One motor of a quadcopter sits at the end of this arm. Seen from below, u runs outward along the centreline and v to its left. Two plates clamp the arm out to u = 66, with an M5 bolt at (53.5, 0) and M3 screws at (34.9, -6.2) and (19.8, 14.1). Neighbouring arms meet it along the lines v = -u and v = u + 7.1. It must slide outward past a fixed 5.7 mm screw head, which dips 1.65 mm into its top at (18.0, 3.5). The motor's axis is at u = 291.5, with M4 screws from below on a 25 or 30 mm circle, at 45° to the arm; a 7 mm washer on that axis must come out downward. Three wires lie along the top. The motor lifts with 50 N and may rise 6 mm. Every gram counts, and 1,000 of this hand are needed yearly.

Stiffness decides this arm, not strength. At 23 mm wide, a solid 6 mm bar would rise 6.5 mm over the 225 mm outside the clamp. I take 7 mm of 7075-T6 and pocket it from below, beyond u = 125 where the moment has dropped. A 1.5 mm skin stays on top as a flat bed for the wires. The rise is about 5.2 mm. The worst stress outside the clamp is 74 MPa at u = 195, where the side walls are down to 3 mm.

The pad keeps its full thickness under the motor screws. Radial slots 4.2 mm wide take both screw circles, and an 8 mm hole passes the washer. The root is mitred 0.1 mm short of each meeting line. Its fork, 6.9 mm wide and open inward, lets the arm slide off the screw head. Holes, pockets and outline are all cut from plate with the underside up.

CAD program (build123d, mm):

```python
"""Arm. Front right and rear left arm; drawn as it is cut, underside up."""

import math
from build123d import *

ARM_T = 7
M3_HOLE = 3.2
M4_HOLE = 4.2
M5_HOLE = 5.2
CORNER_R = 1.6
ARM_ANGLE, ARM_ROOT_X, ARM_W = 45, 5, 23
MOTOR_U = 291.5
BOLT_U = 53.5
FLARE_U = 50
WAIST_Y = 30  # where the flares of a front and a rear arm meet
ROOT_GAP, ROOT_NIP = 0.1, 5  # the four mitred roots meet with twice this gap between them
FORK_U = 22  # each root is forked round a stack screw's head, so that an arm slides out on its own
PAD_EDGE = [(-19, ARM_W / 2), (-13, 17.3), (-10, 17.7), (-6, 20.5), (6, 20.5), (9.5, 17.7), (16, 16.3), (20, 17.3),
            (31, 12.5), (33, 9), (39, 5.8)]  # from the motor's axis
PAD_BORE, PAD_TIP, PAD_TIP_HOLE = 8, 33, 4.5
MOTOR_PCD, MOTOR_PCD_SMALL = 30, 25  # the slots take both motor patterns
POCKET_FLOOR, POCKET_R = 1.5, 2.7
ARM_POCKET = [(125, 3.5), (195, 8.5), (MOTOR_U - 19, 9)]  # along the arm, and half the width
TIP_POCKET = [(MOTOR_U + 16, 13.5), (MOTOR_U + 21, 14), (MOTOR_U + 28, 10.5)]
ROOT_WINDOW = [(25.5, 0), (45, 0), (45, 9.5), (25.5, 17)]  # between the plates
MID_POST = (34, 20.3)
ROOT_SCREW = (9, 24)
COS_ARM, SIN_ARM = math.cos(math.radians(ARM_ANGLE)), math.sin(math.radians(ARM_ANGLE))


def in_arm(x, y):
    """A place along and across the arm, from its distances to the frame's centre: x along the aircraft, y across it."""
    return (x - ARM_ROOT_X) * COS_ARM + y * SIN_ARM, y * COS_ARM - (x - ARM_ROOT_X) * SIN_ARM


def mirrored(half):
    """A whole outline from its half at positive v, given from the root outward."""
    return [(x, -y) for x, y in half] + [(x, y) for x, y in reversed(half) if y]


def rounded(corners, radius):
    """A face through these corners, all of them rounded."""
    with BuildSketch(mode=Mode.PRIVATE) as sketch:
        Polygon(*corners, align=None)
        fillet(sketch.vertices(), radius)
    face = sketch.face()
    return face if face.normal_at().Z > 0 else -face


half = ARM_W / 2
pad = [(MOTOR_U + u, w) for u, w in PAD_EDGE]
prongs = in_arm(ROOT_GAP, ROOT_NIP), in_arm(ROOT_NIP, ROOT_GAP)
root = [(FLARE_U, half), in_arm(ROOT_GAP, WAIST_Y), prongs[0], *[(FORK_U, w) for _, w in prongs], prongs[1],
        ((ROOT_GAP + half * COS_ARM) / SIN_ARM, -half)]
with BuildPart() as arm:
    with BuildSketch():
        add(rounded(mirrored(pad) + root, CORNER_R))
        add(rounded(ROOT_WINDOW, CORNER_R), mode=Mode.SUBTRACT)
        with Locations((MOTOR_U, 0)):
            Circle(PAD_BORE / 2, mode=Mode.SUBTRACT)
            with PolarLocations((MOTOR_PCD + MOTOR_PCD_SMALL) / 4, 4, 45):
                SlotCenterToCenter((MOTOR_PCD - MOTOR_PCD_SMALL) / 2, M4_HOLE, mode=Mode.SUBTRACT)
        for places, d in (([(MOTOR_U + PAD_TIP, 0)], PAD_TIP_HOLE), ([(BOLT_U, 0)], M5_HOLE),
                          ([in_arm(*MID_POST), in_arm(*ROOT_SCREW)], M3_HOLE)):
            with Locations(*places):
                Circle(d / 2, mode=Mode.SUBTRACT)
    extrude(amount=ARM_T)
    with BuildSketch(Plane.XY.offset(POCKET_FLOOR)):
        add([rounded(mirrored(pocket), POCKET_R) for pocket in (ARM_POCKET, TIP_POCKET)])
    extrude(amount=ARM_T, mode=Mode.SUBTRACT)

result = arm.part
```
